A strong coil spring under a pawl is to be loaded only after the pawl is pinned in place, by a screw from below. The seat between screw and spring is the part to design, 600 a year at two per truck. The spring is 20 mm outside, 13 inside and 67 long when free; its upper end rests in the pawl, 70 mm above an 8 mm steel plate. Before loading, the seat lies on that plate with the free spring on it. Then an M8 x 35 screw comes up through the plate, ends 27 mm above it when tight, and must leave the spring 54 mm long. The spring then pushes with about 490 N, and up to 690 N as the pawl swings.

Two lengths settle this piece. The free spring leaves 70 - 67 = 3 mm over the plate, so the flange under it is 3 mm thick. With the screw tight the spring starts 70 - 54 = 16 mm up, and the screw's tip is at 27, so the tip has to stand 11 mm inside the spring.

That makes the seat a small hat. Its 20 mm brim carries the spring. A 12.5 mm crown centres it with 0.25 mm of play all round, and an 8.5 mm blind bore, 14 mm deep, slips over the screw. The screw can't wander off, and turning it lifts the seat by 13 mm.

Under 690 N the screw's end presses the bore's floor with about 18 MPa, so mild steel S235 is enough, and the floor is 4 mm thick. I turn it from bar in one clamping and have it zinc plated.

CAD program (OpenSCAD, mm):

```openscad
// Spring seat. It lies on the 8 mm steel plate under the free spring, until the screw from below lifts it 13 mm; z = 0 is under the spring

$fn = 96;

CONSOLE_T = 8;
ARM_UNDER = 28;
PAWL_SPRING_Z = [-12, 42];
SPRING_SCREW_L = 35;

GUARD_SPRING = [20, 3.5, PAWL_SPRING_Z[1] - PAWL_SPRING_Z[0], 67, 9];

r = GUARD_SPRING[0] / 2;
spigot = GUARD_SPRING[0] / 2 - GUARD_SPRING[1] - 0.25;
tip = SPRING_SCREW_L - CONSOLE_T - ARM_UNDER - PAWL_SPRING_Z[0];

rotate_extrude()
    polygon([
        [4.25, -3], [r - 0.5, -3], [r, -2.5], [r, 0],
        [spigot, 0], [spigot, tip + 3], [spigot - 1, tip + 4],
        [0, tip + 4], [0, tip], [4.25, tip]
    ]);
```
